The type marking of an RC servo goes on the top of its black ABS cover, stuck on by hand after the final test.

It lies in a shallow field in the cover. Taking the middle of the servo as datum, with y along it:
- the field is 16 mm wide, centred, and runs from y -16 to y -2.5 mm, with 0.4 mm corner radii;
- it is 0.2 mm deep, and the label must not stand proud;
- a round island, 6.8 mm across at y -1.4 mm, cuts into its inner end;
- the label's middle goes at y -11 mm.

Fingers and grease will touch it. 100,000 are needed a year.

PET film stands handling and grease better than paper, and it comes self-adhesive on a strip, ready to peel at the bench. A steel-rule die kiss-cuts it.

With its adhesive it is 0.15 mm thick. At 0.2 mm it would be flush with the field's rim at nominal size only: if the film came out a little thick or the field a little shallow, the edge would stand proud and could catch a fingernail. 0.15 mm leaves 0.05 mm for that. It is 15.4 mm wide, which leaves 0.3 mm a side for placing by hand. At 9.4 mm long it runs from y -15.7, 0.3 mm inside the field's outer end too, to y -6.3, 1.5 mm short of the round island, so the outline stays a plain rectangle. At 9.8 mm it would have only 0.1 mm at the outer end, too little for placing by hand: a label set 0.3 mm too far out, as the width allows for, would lie 0.2 mm up on the rim and stand proud. The corners are rounded to 0.4 mm like the field's, and don't lift as a sharp corner would.

The model is in CadQuery.

```python
"""Label. Its origin is the middle of its adhesive underside, which goes at y -11 on the servo; z points up, out of the field."""

import cadquery as cq

LABEL_W = 15.4
LABEL_L = 9.4
LABEL_T = 0.15  # with its adhesive; the field is 0.2 deep
LABEL_R = 0.4

result = (
    cq.Workplane("XY")
    .rect(LABEL_W, LABEL_L)
    .extrude(LABEL_T)
    .edges("|Z")
    .fillet(LABEL_R)
)
```
